The owner fills a mopping robot's built-in water tank through a neck with a 16 mm bore, which narrows by 0.6° a side over its 6.5 mm depth, and this part closes it. It must seal when the robot is tilted or carried, and come out with wet fingers. Measured from the neck's top, a finger dish 34 mm across lies 0.5 mm below, with a gutter 24 mm wide that leads spilled water to the rear and must stay open; the robot's lid closes 4.5 mm above. 30,000 a year, in contact with tap water and floor cleaner.

Soft enough to seal by itself and indifferent to cleaner, silicone lets plug and grip be one pressed piece with no separate ring.

The stem is 15.7 mm across and slips into the bore. Only one bead seals, 16.5 mm in diameter and about 3 mm down, where the bore measures 15.9: a squeeze of 0.3 mm a side. One narrow bead needs less force than a tight stem. Inside, the plug is hollow with a wall of about 1.5 mm, so the bead can yield. Its end tapers to find the bore.

A flange 22 mm across and 2 mm thick stops it on the neck. From it a tab 12 mm wide reaches 12 mm further, to be laid over the gutter. The tab rises so that its underside is 3 mm above the gutter's floor; water runs beneath it and a fingernail gets under. Its top is 3.9 mm above the neck, 0.6 mm below the lid.

CAD program (FreeCAD, mm):

```python
"""Tank plug. It seals on one bead; its tab stands 3 clear of the gutter."""

import FreeCAD as App
import Part
from FreeCAD import Vector

FILLER_D = 16
PLUG_TAB = 12


def turned(corners):
    """A section of (r, z) corners revolved about z."""
    points = [Vector(-x, 0, z) for x, z in corners]
    section = Part.Face(Part.makePolygon(points + points[:1]))
    return section.revolve(Vector(0, 0, 0), Vector(0, 0, 1), 360)


def plug_tab():
    """The underside of the plug's tab, in the side view."""
    rim = FILLER_D / 2 + 3
    return [(rim - 3, 0.6), (rim, 0.6), (rim + 3, 2.5), (rim + PLUG_TAB, 2.5)]


r = FILLER_D / 2
plug = turned([(0, 2), (r + 3, 2), (r + 3, 0), (r - 0.15, 0), (r - 0.15, -1.8), (r + 0.25, -2.6), (r + 0.25, -3.8), (r - 0.6, -5.5), (r - 1.6, -5.5), (r - 1.7, 0), (0, 0)])
top_rim = [e for e in plug.Edges if isinstance(e.Curve, Part.Circle) and e.CenterOfMass.z > 1.99]
plug = plug.makeFillet(0.6, top_rim)

side_view = plug_tab() + [(x, z + 1.4) for x, z in reversed(plug_tab())]
points = [Vector(x, -PLUG_TAB / 2, z) for x, z in side_view]
tab = Part.Face(Part.makePolygon(points + points[:1])).extrude(Vector(0, PLUG_TAB, 0))
# the two upright edges at the tab's free end
tab_corners = [
    e for e in tab.Edges
    if e.CenterOfMass.x > r + 3 + PLUG_TAB - 0.01 and abs(e.CenterOfMass.y) > PLUG_TAB / 2 - 0.01
]
tab = tab.makeFillet(3, tab_corners)

result = plug.fuse(tab).removeSplitter()
Part.show(result)
```
